- Moves air round a humid incubator chamber, running continuously at 1,100 rpm on a 25 W motor.
- Datum: the shaft's shoulder washer, with the shaft pointing down.
- Shaft: 6 mm diameter, with a flat 2.5 mm from its axis. A washer and nut clamp the wheel 16 mm below the datum.
- Housing: inner radius 99 mm, its centre 12 mm in front of the shaft. Its floor is 56 mm below the datum, with a 110 mm inlet on the shaft's axis.
- The ceiling is 11 mm above the datum. The wheel is lifted out with the motor through a 156 mm hole in it.
- Saturated air to 60 °C; ethanol vapour.
- 400 wheels a year.

Wet air and continuous running suit polypropylene: it doesn't corrode or take up water, and its low mass is easy on the motor's bearings. Twelve blades and a keyed hub in one piece justify a mould, which I keep simple: it opens along the axis, without slides.

The wheel is 146 mm across, 5 mm clear all round in the service hole, and 52 mm high, 4 mm clear of the housing's floor. A 2.5 mm disc carries the blades, set at 35°. They are open at the inlet side and have 0.55° of draft, so they thin from 2.5 to about 1.5 mm at their free ends.

The hub is 13 mm in diameter and 16 mm long, to fill the clamped length. Its D-shaped bore has 0.05 mm of play, so the flat drives the wheel and the nut only holds it on.

The part in build123d (millimetres):

```python
"""Blower wheel, drawn upside down: z = 0 is its face on the shoulder washer, and z points down the shaft."""

from build123d import *

CUT = Mode.SUBTRACT
FAN_D = 146
FAN_H = 52
FAN_HUB = (13, 16)
BLADES = 12
SHAFT_D = 8
SHAFT_END = 6
SHAFT_FLAT = 2.5


def about(size, middle=0):
    return middle - size / 2, middle + size / 2


def rod(d, z0, z1, mode=Mode.ADD):
    with Locations((0, 0, (z0 + z1) / 2)):
        Cylinder(d / 2, abs(z1 - z0), mode=mode)


def strip(across, high, mode=Mode.ADD):
    with Locations((across[0], high[0])):
        Rectangle(across[1] - across[0], high[1] - high[0], align=Align.MIN, mode=mode)


wall = 2.5
with BuildPart() as p:
    rod(FAN_D, 0, wall)
    with BuildSketch(Plane.XY.offset(wall)):
        with PolarLocations(FAN_D / 2 - 15, BLADES):
            SlotOverall(30, wall, rotation=35)
    extrude(amount=FAN_H - wall, taper=0.55)
    with BuildSketch():
        Circle(FAN_HUB[0] / 2)
    extrude(amount=FAN_HUB[1], taper=1)
    with BuildSketch():
        Circle(SHAFT_END / 2 + 0.05)
        strip((SHAFT_FLAT + 0.05, SHAFT_D), about(SHAFT_D), CUT)
    extrude(amount=FAN_HUB[1], mode=CUT)

result = p.part
```
